Two swinging arms press rollers on a shaft in a lathe steady rest. One design, turned over, must serve above and below. Its give counts: the shaft's axis may move only 0.06 mm.

Datum: pivot axis and mid-plane, arm open, x toward the work, y away from the slide.
- Pivot: 110 mm axle, two needle bearings 130 × 40 mm, 260 kN; thrust faces 179.06 mm apart; 30° swing.
- Work roller: 180 mm across, 125 mm wide with side rings, 60 mm axle at (570, 69), 92 kN.
- Cam follower: 120 mm across, 65.8 mm wide with washers, 60 mm pin at (−460, −282), 169 kN.
- Return roller's pin: 36 mm shank at (−351, −171), bracket side. Its lever starts 69.75 mm from the mid-plane.
- Wipers follow the hub at 258 mm radius on top, 175 mm below.
- Largest shaft: 800 mm, centred at (442, −404) when gripped.

Roller and follower get separate oil through the axle. Coolant splashes the tip. Twenty a year.

Stiffness decides the shape: a solid plate arm, 179 mm thick at hub and roller, which leaves 0.03 mm to each thrust face. It is flame-cut from 16MnCr5 and milled. The hub is case-hardened where it rubs, then sides and bores are ground.

A straight underside from hub to tip would cut 56 mm into the 800 mm shaft. A hollow of 495 mm radius clears it by 13 mm.

The forks are 125 mm wide for the roller and 66 mm for the follower. The tail is thinned to 124 mm, so the return lever passes 7.75 mm away. Both its faces have a bore for the return pin, because the lever stays on the bracket side when the arm is turned over.

An O-ring groove in the middle of the hub parts the two oil feeds. Long drillings lead from its two sides to roller and follower, and their outer ends also take the set screws that lock axle and pin.

The model, in build123d:

```python
"""Arm."""

import math
from build123d import *

X, Y, Z = Vector(1, 0, 0), Vector(0, 1, 0), Vector(0, 0, 1)
SIDES = (1, -1)
STAND, HANG = (Align.CENTER, Align.CENTER, Align.MIN), (Align.CENTER, Align.CENTER, Align.MAX)
PITCH = {6: 1, 8: 1.25, 10: 1.5, 12: 1.75, 16: 2, 20: 2.5, 24: 3, 30: 3.5, 36: 4}
PIVOT = Vector(1080, 450)  # this and WORK are in the steady rest's own axes; the arm is drawn from its pivot
WORK, OPEN_R, REACH = Vector(1475, 0), 548, 574  # work axis; from it, and from a pivot, to a roller's centre
TAIL, TAIL_ANGLE, RETURN_R, RETURN_ANGLE = 540, 211.5, 390, 206  # follower and return pin on the tail
ARM_W, HUB_OUT, HUB_IN, BACK_L, TIP_R, TIP_ANGLE = 179, 258, 175, 378, 92, 60
FORK = 125
FORK_DEEP = 102
AXLE_D = 60
PIVOT_D = 110
LEAD = 1.5
TIGHT = 0.04
LOCK_Z = 76
TAIL_W, TAIL_R, TAIL_FORK, TAIL_FORK_X, STEP_X, PIN_LOCK_Z = 124, 58, 66, -385, -150, 47
PIVOT_NEEDLE = (PIVOT_D, 130, 40, 5, 48)
PIVOT_SEAT_Z = 25
HUB_BORE = 110.4
RETURN_SHANK = (36, 38)
HOOD_R = 119
HOOD_TURN = -2
SCRAPER_ANGLE = -37
PLATE_T = 5
BACK_PLATE_L = 130
INNER_PLATE_X = -140
INNER_PLATE_Y = -53
HUB_O_RING = (-2.7, 5.4, 116.8)


def polar(radius, angle):
    return X.rotate(Axis.Z, angle) * radius


def opening(stroke):
    """The angle at a pivot between work axis and roller, with the roller's centre OPEN_R - stroke from the work axis."""
    span = (WORK - PIVOT).length
    return math.degrees(math.acos((span**2 + REACH**2 - (OPEN_R - stroke) ** 2) / (2 * span * REACH)))


def heading(way):
    return math.degrees(math.atan2(way.Y, way.X))


def lying(origin, along, up):
    return Plane(origin, x_dir=along, z_dir=up).location


TIP = polar(REACH, heading(WORK - PIVOT) + opening(0))
TAIL_END = polar(TAIL, TAIL_ANGLE)
RETURN_PIN = polar(RETURN_R, RETURN_ANGLE)
BACK_PLATE = lying(TIP + polar(TIP_R, TIP_ANGLE), polar(1, TIP_ANGLE + 90), polar(1, TIP_ANGLE))
INNER_PLATE = lying(TIP + (INNER_PLATE_X, INNER_PLATE_Y), X, -Y)


def holes(at, along, d, depth, **more):
    """A row of like holes."""
    return dict(holes=[Vector(p) for p in at], along=along.normalized(), d=d, depth=depth, **more)


def tapped(at, along, thread, length, depth=None, **more):
    size, pitch = thread if isinstance(thread, tuple) else (thread, PITCH[thread])
    core = round(size - pitch, 1) if size <= 12 else round(2 * (size - pitch)) / 2
    return holes(at, along, core, depth or length + 4 * pitch, tap=size, pitch=pitch, tap_depth=length, **more)


def placed(row, places):
    return [dict(row, holes=[(at * Pos(p)).position for p in row["holes"]], along=(at * Pos(row["along"])).position - at.position) for at in places]


def under(row, places, thread, length):
    """The threads under a piece's screw holes, for each place of that piece."""
    ends = [p + row["along"] * row["depth"] for p in row["holes"]]
    return placed(tapped(ends, row["along"], thread, length), places)


def pairs(points, z):
    return [(x, s * y, z) for x, y, *_ in points for s in SIDES]


def mouths(row, down=0):
    return [Plane(p + row["along"] * down, z_dir=-row["along"]).location for p in row["holes"]]


def drill(*rows):
    tools = []
    for row in rows:
        steps = [(row["d"], row["depth"]), (row.get("tap"), row.get("tap_depth")), row.get("counterbore", (None, None))]
        with Locations(*mouths(row, -1)):
            tools += [Cylinder(d / 2, depth + 1, align=HANG, mode=Mode.PRIVATE) for d, depth in steps if d]
        if "countersink" in row:
            with Locations(*mouths(row)):
                tools.append(Cone(0, row["countersink"] / 2, row["countersink"] / 2, align=HANG, mode=Mode.PRIVATE))
    add(tools, mode=Mode.SUBTRACT)


def rounded(corners):
    """A polygon from (x, y) and (x, y, radius) corners."""
    with BuildSketch() as sketch:
        Polygon(*[c[:2] for c in corners], align=None)
        for x, y, radius in (c for c in corners if len(c) == 3):
            fillet(sketch.vertices().sort_by_distance((x, y, 0))[0], radius)
    return sketch.sketch


def both_halves(corners):
    return corners + [(x, -y, *radius) for x, y, *radius in reversed(corners)]


def xy(point):
    return point.X, point.Y


def groove(start, width, floor, mouth):
    with Locations((0, 0, start)):
        add(ring(min(floor, mouth), max(floor, mouth), width), mode=Mode.SUBTRACT)


BACK_PLATE_HOLES = holes(pairs([(24, 76), (104, 76)], PLATE_T), -Z, 6.6, PLATE_T)
INNER_PLATE_HOLES = holes(pairs([(14, 25)], PLATE_T), -Z, 6.6, PLATE_T, countersink=13.5)
HOOD_HOLES = [holes([polar(HOOD_R, a) + Z * s * 76 for s in SIDES], polar(-1, a), 6.6, HOOD_R - TIP_R + 0.2, counterbore=(11, 4))
              for a in (SCRAPER_ANGLE, 2 * HOOD_TURN - SCRAPER_ANGLE)]
TIP_WAY, FORK_KNEE = TIP.normalized(), TIP + (-FORK_DEEP, 50)
ARM_WAYS = [tapped([TIP + TIP_WAY * TIP_R + Z * s * LOCK_Z], -TIP_WAY, 10, TIP_R - 25, depth, counterbore=(11, 35)) for s, depth in ((1, None), (-1, TIP_R + REACH - 60))]
TAIL_WAY = tapped([TAIL_END + polar(TAIL_R, TAIL_ANGLE) + Z * PIN_LOCK_Z], -TAIL_END, 10, TAIL_R - 20, TAIL_R + TAIL - 60)
ARM_PINS = [holes([RETURN_PIN + Z * s * TAIL_W / 2], Z * -s, RETURN_SHANK[0], RETURN_SHANK[1] + 2) for s in SIDES]
ARM_BORES = [holes([at + Z * ARM_W / 2], -Z, AXLE_D, ARM_W) for at in (TIP, TAIL_END)]
ARM_SEATS = [holes([Z * s * ARM_W / 2], Z * -s, PIVOT_NEEDLE[1] - TIGHT, ARM_W / 2 - PIVOT_SEAT_Z) for s in SIDES]
HUB_INSIDE = both_halves([(ARM_SEATS[0]["d"] / 2 + 0.5, ARM_W / 2), (ARM_SEATS[0]["d"] / 2, ARM_W / 2 - LEAD), (ARM_SEATS[0]["d"] / 2, PIVOT_SEAT_Z),
                          (HUB_BORE / 2 + 5, PIVOT_SEAT_Z), (HUB_BORE / 2, 10)])
ARM_EYES = [tapped([(40, 205, s * ARM_W / 2), (130, -85, s * ARM_W / 2)], Z * -s, 16, 28) for s in SIDES]  # for eye bolts
ARM_THREADS = [*under(BACK_PLATE_HOLES, [BACK_PLATE], 6, 14), *under(INNER_PLATE_HOLES, [INNER_PLATE], 6, 14),
               *[row for screws in HOOD_HOLES for row in under(screws, [Pos(TIP)], 6, 15)]]
TAIL_CUTS = [*[[(s * TAIL_W / 2, STEP_X, 10), (s * ARM_W, STEP_X), (s * ARM_W, -2 * TAIL), (s * TAIL_W / 2, -2 * TAIL)] for s in SIDES],
             [(TAIL_FORK / 2, TAIL_FORK_X, 5), (-TAIL_FORK / 2, TAIL_FORK_X, 5), (-TAIL_FORK / 2, -2 * TAIL), (TAIL_FORK / 2, -2 * TAIL)]]


def arm_outline():
    heel = Vector(STEP_X, math.sqrt(HUB_OUT**2 - STEP_X**2))
    with BuildSketch() as outline:
        with BuildLine():
            tip = CenterArc(TIP, TIP_R, -TIP_ANGLE, 2 * TIP_ANGLE)
            Polyline(tip @ 1, tip @ 1 + polar(BACK_PLATE_L, TIP_ANGLE + 90), (BACK_L, HUB_OUT), (0, HUB_OUT))
            RadiusArc((0, HUB_OUT), heel, -HUB_OUT)
            tail = CenterArc(TAIL_END, TAIL_R, 142, 158)
            hub = CenterArc((0, 0), HUB_IN, -125, 79)
            Line(heel, tail @ 0)
            Line(tail @ 1, hub @ 0)
            TangentArc(hub @ 1, tip @ 0, tangent=hub % 1)
        make_face()
        fillet(outline.vertices().sort_by_distance(hub @ 0)[0], 40)
    return outline.sketch


def ring(inside, outside, width):
    with BuildPart() as tube:
        Cylinder(outside / 2, width, align=STAND)
        Hole(inside / 2)
    return tube.part


def revolved(*section):
    with BuildPart() as part:
        with BuildSketch(Plane.XZ):
            Polygon(*section, align=None)
        revolve(axis=Axis.Z)
    return part.part


with BuildPart() as arm:
    extrude(arm_outline(), ARM_W / 2, both=True)
    with BuildSketch():
        Polygon(*[xy(FORK_KNEE + p) for p in (Vector(), -Y * REACH, X * REACH, polar(REACH, TIP_ANGLE))], align=None)
    extrude(amount=FORK / 2, both=True, mode=Mode.SUBTRACT)
    with Locations(INNER_PLATE):
        Box(REACH, FORK, TIP_R, align=(Align.MIN, Align.CENTER, Align.MIN), mode=Mode.SUBTRACT)
    for section in TAIL_CUTS:
        extrude(Plane.ZX * rounded(section), TAIL, both=True, mode=Mode.SUBTRACT)
    add(revolved((0, ARM_W / 2), *HUB_INSIDE, (0, -ARM_W / 2)), mode=Mode.SUBTRACT)
    groove(*HUB_O_RING, PIVOT_D)
    drill(*ARM_BORES, *ARM_WAYS, TAIL_WAY, *ARM_PINS, *ARM_EYES, *ARM_THREADS)

result = arm.part
```
